This piece closes the front of a servo motor, centres it on the machine and holds the front bearing. Datum: mounting face, z = 0, rearward positive.

- Machine: IEC FT115, spigot 95 × 3 mm, four M8 bolts on a 115 circle.
- Body: 100 square from z = 1.5; a 96.8 square pocket to z = 4; a 90.4 round pocket, with 4.7 radius of room round M4 tie screws at (±41, ±28.5), to z = 12.5; then an 88 bore.
- Bearing: 42 × 12, from z = 6.5 to 18.5.
- Seal ring: seats at z = 3.3; 22.7 radius with six lobes of 4.9 radius at 23.3; six M3 on a 48 circle, two opposed ones running on to a plate behind the bearing. Its 41.94 nose carries an O-ring and fills the bearing's bore to z = 6.2; a 0.3 shim between nose and bearing stops the bearing forward.
- Coil heads reach forward to z = 12.2, between radii 28 and 41.

Loads: 776 N radially and 250 N axially at the bearing, 5.3 kN per tie screw when warm. IP55, 90 °C. 3,000 a year.

The hub, the ears and the hollow for the coil heads make this a casting, so I die-cast it in A380 and machine the fits, seats and holes. Spigot and bearing seat are turned in one chucking, so the shaft runs true to the machine.

The plate is 4 mm thick where the M8 bolts clamp it against the body's pocket. Its rim is thinned to 1.4 mm, which leaves 0.1 mm to the body's edge, so the plate seats on the pocket floor alone. Four ears run back to z = 12 and are threaded 8.2 mm deep, of which the tie screws fill 6 mm.

Between hub and pilot the casting is hollow to z = 0.5. That clears the coil heads and leaves a 3.5 mm web. The 87.94 mm pilot carries an O-ring groove with about 1.7 mm of wall under it. Four M3 holes are blind; the two that run to the plate are plain. These two lead into the motor past the seal ring's O-ring, so their screws must be bedded in thread sealant to keep IP55.

The part in build123d (millimetres):

```python
"""Front flange."""

import functools
import math
from build123d import *

SIDE, BEVEL = 100, 3
SPIGOT_D, SPIGOT_H, SPIGOT_CHAMFER, BOLT_CIRCLE, BOLT_HOLE = 95, 3, 0.8, 115, 10  # IEC 60072 flange FT115
BOLT_PITCH = BOLT_CIRCLE * math.cos(math.radians(45))
PLATE = 1.5  # the bare flange face is a plate of its own, whose pilot lies inside the body
FLANGE_T, FLANGE_SIDE, FLANGE_CORNER, LIP_GAP = 4, 96, 8, 0.1  # inside a lip of the body the plate is thick; it seats there, and bears the tie screws' pull
LEAD_IN = 0.5
STOCK = 0.5
EDGE_BREAK = 0.3  # on the cut edges that a hand meets
DRAFT_OUT = 1.2
DRAFT_BOSS = 1.5
DRAFT_IN = 2.5
DRAFT_SHORT = 5
CLEAR = {2.5: 2.9, 3: 3.4, 4: 4.5}  # clearance holes
PITCH = {2.5: 0.45, 3: 0.5, 4: 0.7, 5: 0.8, 6: 1, 8: 1.25}
FRONT_BORE = 88
PILOT_PLAY = 0.06
GROOVE_W = 2
GROOVE_DEPTH = 1.15
FRONT_PILOT, FRONT_GROOVE = (12.5, 20.5), 16.5  # along Z: from, to; middle of the groove
TIE_X = 41
TIE_Y = 28.5
EAR_RING = 44.8
EAR_R = 4.3
EAR_BLEND = 3.5
EAR_END = 12
TIE_THREAD = 8.2
TIE_DRILLED = 9.4
RING_CORE, LOBES, LOBE_AT, LOBE_R, LOBE_BLEND, RING_PLAY = 22.7, 6, 23.3, 4.9, 5, 0.15
RING_FACE, RING_T, RING_SCREW_R = -2.7, 6, 24
RING_SEAT = RING_FACE + RING_T
RING_THREAD = 7
RING_DRILLED = 8.5
FRONT_BEARING, FRONT_BEARING_Z = (20, 42, 12, 27), 6.5  # 6004: bore, outside, width, inner ring
HUB_END = FRONT_BEARING_Z + FRONT_BEARING[2]
SEAT_PLAY = 0.01
FLANGE_WEB, HUB_R, HUB_BOSS, POCKET_WALL, PILOT_INSIDE = 3.5, 24.5, 3.2, 3, 41.3


def lean(height, angle):
    return height * math.tan(math.radians(angle))


def polar(r, angle):
    return r * math.cos(math.radians(angle)), r * math.sin(math.radians(angle))


def four(x, y):
    return [(x, y), (-x, y), (-x, -y), (x, -y)]


BOLTS = four(BOLT_PITCH / 2, BOLT_PITCH / 2)
TIES = four(TIE_X, TIE_Y)
RING_SCREWS = [polar(RING_SCREW_R, (k + 0.5) * 360 / LOBES) for k in range(LOBES)]
LONG_RING_SCREWS = RING_SCREWS[1::3]
SHORT_RING_SCREWS = [place for place in RING_SCREWS if place not in LONG_RING_SCREWS]


def square(side, bevel=BEVEL):
    with BuildSketch() as s:
        Rectangle(side, side)
        chamfer(s.vertices(), bevel)
    return s.sketch


def discs(places, d):
    with BuildSketch() as s:
        with Locations(*places):
            Circle(d / 2)
    return s.sketch


def half_section(points, radii=()):
    """A section to revolve about Z from (radius, z) corners; radii: (corner's index, fillet radius)."""
    with BuildSketch() as s:
        Polygon(*points, align=None)
        for k, r in radii:
            fillet(s.vertices().sort_by_distance((*points[k], 0))[0], r)
    return Plane.XZ * s.sketch


def slab(x, y, width, height, radius=0.0):
    with BuildSketch() as s:
        with Locations((x, y)):
            RectangleRounded(width, height, radius) if radius else Rectangle(width, height)
    return s.sketch


def prism(sketch, z0, z1, draft=0, mode=Mode.ADD):
    """Extrudes a sketch from z0 to z1; with draft it narrows toward z1."""
    if z1 < z0:
        sketch = mirror(sketch, Plane.XY, mode=Mode.PRIVATE)
    extrude(Pos(0, 0, z0) * sketch, amount=abs(z1 - z0), dir=(0, 0, math.copysign(1, z1 - z0)), taper=draft, mode=mode)


def tapped(d, thread, drilled):
    """A blind tapped hole that runs down from z = 0, with a flat drilled end."""
    core = (d - PITCH[d]) / 2
    with BuildPart() as p:
        revolve(half_section([(0, 0), (d / 2, 0), (d / 2, -thread), (core, -thread), (core, -drilled), (0, -drilled)]), Axis.Z)
    return p.part


def lobed(grow=0.0):
    with BuildSketch() as s:
        Circle(RING_CORE + grow)
        with PolarLocations(LOBE_AT, LOBES, 180 / LOBES):
            Circle(LOBE_R + grow)
        fillet([v for v in s.vertices() if abs(math.hypot(v.X, v.Y) - RING_CORE - grow) < 0.01 and abs(v.Y) > 0.01], max(LOBE_BLEND - grow, 1))
    return s.sketch


def eared(grow=0.0):
    """The flange's ring with its four ears for the tie screws."""
    with BuildSketch() as s:
        Circle(EAR_RING + grow)
        for x, y in TIES:
            with Locations(Pos(x, y) * Rot(0, 0, math.degrees(math.atan2(y, x))) * Pos(-5, 0)):
                SlotCenterToCenter(10, 2 * (EAR_R + grow))
        fillet([v for v in s.vertices() if abs(math.hypot(v.X, v.Y) - EAR_RING - grow) < 0.01 and abs(v.Y) > 0.01], EAR_BLEND - grow)
    return s.sketch


def flange_seat(grow=0.0):
    return slab(0, 0, FLANGE_SIDE + 2 * grow, FLANGE_SIDE + 2 * grow, FLANGE_CORNER + grow)


@functools.cache
def flange_casting():
    face, floor, back = -SPIGOT_H - STOCK, FLANGE_WEB - SPIGOT_H, PLATE + STOCK
    rim, hub, bore = FRONT_PILOT[1] + STOCK, HUB_END + STOCK, FRONT_BEARING[1] / 2 - STOCK
    inside = PILOT_INSIDE - lean(rim - floor, DRAFT_BOSS)
    with BuildPart() as p:
        prism(square(SIDE), -STOCK, back)
        prism(discs([(0, 0)], SPIGOT_D + 3 * STOCK), -STOCK, face, 3)
        prism(flange_seat(STOCK), back, FLANGE_T + STOCK, DRAFT_SHORT)
        prism(eared(-0.1), FLANGE_T + STOCK, EAR_END, DRAFT_BOSS)
        prism(discs([(0, 0)], FRONT_BORE + 0.8), EAR_END, rim, DRAFT_OUT)
        revolve(half_section([(0, floor), (inside, floor), (PILOT_INSIDE, rim), (0, rim)], [(1, 1.5)]), Axis.Z, mode=Mode.SUBTRACT)
        prism(lobed(POCKET_WALL), floor, RING_SEAT + POCKET_WALL, DRAFT_IN)
        prism(discs([(0, 0)], 2 * (HUB_R + lean(hub - floor, DRAFT_BOSS))), floor, hub, DRAFT_BOSS)
        prism(discs(RING_SCREWS, 2 * (HUB_BOSS + lean(hub - floor, DRAFT_BOSS))), floor, hub, DRAFT_BOSS)
        prism(lobed(-0.2), face, RING_SEAT - STOCK, 4, Mode.SUBTRACT)
        revolve(half_section([(0, face), (bore - 0.7, face), (bore - 0.7, RING_SEAT - STOCK), (bore, hub), (0, hub)]), Axis.Z, mode=Mode.SUBTRACT)
    return p.part


spigot, pilot, bore = SPIGOT_D / 2, (FRONT_BORE - PILOT_PLAY) / 2, (FRONT_BEARING[1] + SEAT_PLAY) / 2
start, end = FRONT_PILOT
root, g0, g1 = FRONT_BORE / 2 - GROOVE_DEPTH, FRONT_GROOVE - GROOVE_W / 2, FRONT_GROOVE + GROOVE_W / 2
with BuildPart() as p:
    add(flange_casting())
    revolve(half_section([(0, -SPIGOT_H), (spigot - SPIGOT_CHAMFER, -SPIGOT_H), (spigot, SPIGOT_CHAMFER - SPIGOT_H), (spigot, 0), (SIDE, 0), (SIDE, -10), (0, -10)]), Axis.Z, mode=Mode.SUBTRACT)
    revolve(half_section([(pilot, start), (pilot, g0), (root, g0), (root, g1), (pilot, g1), (pilot, end - 1), (pilot - LEAD_IN, end),
                          (PILOT_INSIDE - 1, end), (PILOT_INSIDE - 1, HUB_END), (bore + LEAD_IN, HUB_END), (bore, HUB_END - LEAD_IN),
                          (bore, RING_SEAT + LEAD_IN), (bore + LEAD_IN, RING_SEAT), (0, RING_SEAT), (0, end + 5), (SIDE, end + 5), (SIDE, start)]), Axis.Z, mode=Mode.SUBTRACT)
    prism(square(2 * SIDE) - eared(), FLANGE_T, FLANGE_T + 1, mode=Mode.SUBTRACT)
    prism(square(2 * SIDE) - flange_seat(), PLATE - LIP_GAP, FLANGE_T, mode=Mode.SUBTRACT)
    prism(lobed(RING_PLAY), -SPIGOT_H, RING_SEAT, mode=Mode.SUBTRACT)
    prism(discs(BOLTS, BOLT_HOLE), 0, FLANGE_T, mode=Mode.SUBTRACT)
    chamfer([e for e in p.edges().filter_by_position(Axis.Z, -0.01, 0.01) if (e @ 0.5).length > spigot + 1], EDGE_BREAK)
    prism(discs(LONG_RING_SCREWS, CLEAR[3]), RING_SEAT, HUB_END, mode=Mode.SUBTRACT)
    with Locations(*[Pos(x, y, RING_SEAT) * Rot(180, 0, 0) for x, y in SHORT_RING_SCREWS]):
        add(tapped(3, RING_THREAD, RING_DRILLED), mode=Mode.SUBTRACT)
    with Locations(*[(x, y, EAR_END) for x, y in TIES]):
        add(tapped(4, TIE_THREAD, TIE_DRILLED), mode=Mode.SUBTRACT)

result = p.part
```
